- Takes the drive from a motor's pinion to the second shaft of a rail cart's reducer.
- Pinion: 25 teeth, module 1.5, 20°, 22 wide, 94.5 mm between axes. The ratio needed is about 4 to 1.
- Motor: 9.5 N m at 1,500 rpm, twice that at peak.
- Shaft: 19 mm k6, keyway for a key 6 wide and 6 high, 3.5 deep in the shaft.
- Datum: the spacer's end on the shaft, z = 0. A circlip closes the seat at z = 44. The pinion covers z = 23 to 45.
- Up to z = 12 the gear passes through a 38 mm hole in the case.
- The case leaves a radius of 82 round the gear.
- It is fitted after the main case is closed, and no force may pass through the bearings.
- Runs in oil. 30 a year.

With 94.5 between axes at module 1.5, the two gears share 126 teeth, so this one has 101 and the ratio is 4.04. It is turned and hobbed from 16MnCr5, case-hardened, and ground in the bore.

The teeth are 20 wide, 1 inside the pinion at each end. At peak they carry 1.0 kN, about 75 MPa at the root.

The thin shaft makes the key the harder problem. Rated torque is 38 N m, or 4.0 kN at the shaft's surface. In a hub only as wide as the teeth, an 18 long key would bear 135 MPa. I use the whole seat instead: a hub 34 across makes the bore 44 long, and a 40 key bears 47 MPa, or 95 at peak. The hub clears the case's hole by 2 all round.

The bore is 19, a light fit. Warmed to 130 °C it opens by 0.024 and slides on without force. Six 24 mm holes take out about 0.4 kg.

CAD program (CadQuery, mm):

```python
"""First gear. The spacer's end, which is z = 0 in the brief, lies at z = 76 here; z runs the same way."""

import math
import cadquery as cq

SMALL_KEY = (19, 6, 6, 18, 3.5, 2.8)
FIRST_KEY = (*SMALL_KEY[:3], 40, *SMALL_KEY[4:])
STAGE_1 = (1.5, 25, 101)
BACKLASH = 0.06  # times the module, off each tooth
GEAR_1_Z = (100, 120)
GEAR_1_HUB = 76


def tan(degrees):
    return math.tan(math.radians(degrees))


def tip_diameter(module, teeth):
    return module * (teeth + 2)


def tooth_gaps(module, teeth, face):
    """The gaps of a 20 degree involute gear that has a tooth on +x."""
    pitch = module * teeth / 2
    base, root, tip = pitch * math.cos(math.radians(20)), pitch - 1.25 * module, pitch + 1.1 * module

    def involute(r):
        angle = math.acos(base / r)
        return math.tan(angle) - angle

    def flank(r):
        """Half the angle of the gap at radius r."""
        return (math.pi / 2 + BACKLASH) * module / (2 * pitch) + involute(max(r, base)) - involute(pitch)

    low = max(base, root + 0.4 * module)
    radii = [low + (tip - low) * k / 4 for k in range(5)]
    side = [(r * math.cos(flank(r)), r * math.sin(flank(r))) for r in radii]
    foot = (root, module * (math.pi / 4 + BACKLASH / 2 - 1.25 * tan(20)) * root / pitch)
    gap = (
        cq.Workplane("XY", origin=(0, 0, face[0]))
        .moveTo(tip + module, 0)
        .lineTo(*side[4])
        .threePointArc(side[3], side[2])
        .threePointArc(side[1], side[0])
        .tangentArcPoint(foot, relative=False)
        .lineTo(root, 0)
        .mirrorX()
        .extrude(face[1] - face[0])
        .val()
    )
    return cq.Workplane("XY").polarArray(0, 180 / teeth, 360, teeth).eachpoint(lambda loc: gap.moved(loc))


def spur_gear(module, teeth, face, key, hub, hub_diameter, holes, edge=0.8):
    bore_r, hub_r, tip_r = key[0] / 2, hub_diameter / 2, tip_diameter(module, teeth) / 2
    bottom, top = face

    # Half of the turned section, with its outer corners chamfered
    gear = (
        cq.Workplane("XZ")
        .polyline([
            (bore_r + edge, hub),
            (hub_r - edge, hub),
            (hub_r, hub + edge),
            (hub_r, bottom),
            (tip_r - edge, bottom),
            (tip_r, bottom + edge),
            (tip_r, top - edge),
            (tip_r - edge, top),
            (bore_r + edge, top),
            (bore_r, top - edge),
            (bore_r, hub + edge),
        ])
        .close()
        .revolve(360, (0, 0, 0), (0, 1, 0))
    )

    keyway = (
        cq.Workplane("XY", origin=(0, 0, hub))
        .rect(bore_r + key[5], key[1], centered=(False, True))
        .extrude(top - hub)
    )
    count, circle, diameter = holes
    gear_holes = (
        cq.Workplane("XY", origin=(0, 0, bottom))
        .polarArray(circle / 2, 180 / count, 360, count)
        .circle(diameter / 2)
        .extrude(top - bottom)
    )
    return gear.cut(keyway).cut(gear_holes).cut(tooth_gaps(module, teeth, face))


result = spur_gear(STAGE_1[0], STAGE_1[2], GEAR_1_Z, FIRST_KEY, GEAR_1_HUB, 34, (6, 94, 24))
```
